- Lever under a foam control surface of a drone; a pushrod pulls on it to turn the surface. Four per aircraft, two on each side, 8,000 a year.
- Datum: the surface's hinge axis.
- Pushrod: its fork has a 1.8 mm gap, and its pin is a steel M2 x 6 screw, threaded up to its head. The pin must lie 21 mm straight below the axis.
- Foam: a flat seat faces down, 9.3 mm below the axis, from the surface's front edge to 18.5 mm behind the axis, 20 mm wide. A hole goes up through it, 12.5 mm behind the axis, and narrows from 6.1 mm at the seat to 5.2 mm at the top; 6.5 mm of foam lies above the seat.
- On top of that foam lies a 1.5 mm plate, through which a 2.2 x 6.5 mm tapping screw comes down.
- Force along the pushrod: 29 N either way if the servo stalls with the surface 28° up; in flight about 4 N, reversing.
- Outdoors, close to the ground on landing.

The horn needs a thin blade, a broad foot and a screw post in one piece, thousands of times a year. That means injection moulding, in nylon, which wears well against a steel pin and gives when it hits the ground.

- The foot is 12 x 20 x 1.5 mm and spreads the load on the foam.
- The post is 5 mm thick and 6.5 mm high, exactly the foam's thickness. The screw pulls the upper plate down onto the post and cannot crush the foam. Its 1.7 mm pilot hole takes 5 mm of thread.
- The blade is 1.6 mm thick for the 1.8 mm fork. It leans forward from the foot, so that its 2.15 mm hole lies straight under the hinge. The pin's thread wears this hole faster than a smooth pin would, so it needs a look for play in service.
- The blade's neck is 1.6 x 5 mm: 29 N x 6.4 mm / 6.7 mm³ = 28 MPa at stall, and 35 MPa where the blade meets the foot. Nylon 6 that has taken up moisture outdoors yields at about 45 MPa. A neck of 3.6 mm would bear 29 N x 6 mm / 3.5 mm³ = 50 MPa, so a stall could bend it for good.

The horn is symmetric about its blade, so one moulding serves left and right.

The part in build123d (millimetres):

```python
"""Horn."""

from build123d import *

SMALL_PILOT = 1.7
HORN_X, HORN_PLATE, HORN_FLOORS, HORN_POST_D = -12.5, (12, 20, 1.5), (-9.3, -2.8), 5
HORN_R = 21
ARM_T = 1.6
LINK_HOLE = 2.15


def rod(a, b, d, d_end=None):
    """A cylinder or cone from a to b."""
    way = Vector(b) - Vector(a)
    at = Plane(Vector(a), z_dir=way)
    return Solid.make_cone(d / 2, d_end / 2, way.length, at) if d_end else Solid.make_cylinder(d / 2, way.length, at)


def drilled(at, along, d, depth):
    """A blind hole with its drill point."""
    side = Wire.make_polygon([(0, 0, 0), (d / 2, 0, 0), (d / 2, 0, depth), (0, 0, depth + 0.3 * d)])
    return Plane(at, z_dir=along) * Solid.revolve(Face(side), 360, Axis.Z)


def horn_blank():
    z = HORN_FLOORS[0] - HORN_PLATE[2]
    with BuildPart() as horn:
        with BuildSketch(Plane.XZ):
            with Locations((HORN_X, z + HORN_PLATE[2] / 2)):
                Rectangle(HORN_PLATE[0], HORN_PLATE[2])
        extrude(amount=HORN_PLATE[1] / 2, both=True, taper=0.7)
        with BuildSketch(Plane.XZ):
            Polygon((-18, z + 0.5), (-18, z), (-1.6, -HORN_R - 2.05), (0, -HORN_R), (1, -HORN_R + 2.4), (-4.3, -14.8), (-8, z), (-8, z + 0.5), align=None)
            with Locations((0, -HORN_R)):
                Circle(2.6)
                Circle(LINK_HOLE / 2, mode=Mode.SUBTRACT)
        extrude(amount=ARM_T / 2, both=True)
        add(rod((HORN_X, 0, HORN_FLOORS[0] - 0.2), (HORN_X, 0, HORN_FLOORS[1]), HORN_POST_D, HORN_POST_D - 0.2))
    return horn.part


def horn_pilot():
    return rod((HORN_X, 0, HORN_FLOORS[0] - 0.3), (HORN_X, 0, 30), SMALL_PILOT)


body = horn_blank()
hollows = [horn_pilot()]
holes = ()

with BuildPart() as piece:
    add(body)
    for hollow in hollows:
        add(hollow, mode=Mode.SUBTRACT)
    if holes:
        add([drilled(*hole) for hole in holes], mode=Mode.SUBTRACT)

result = piece.part
```
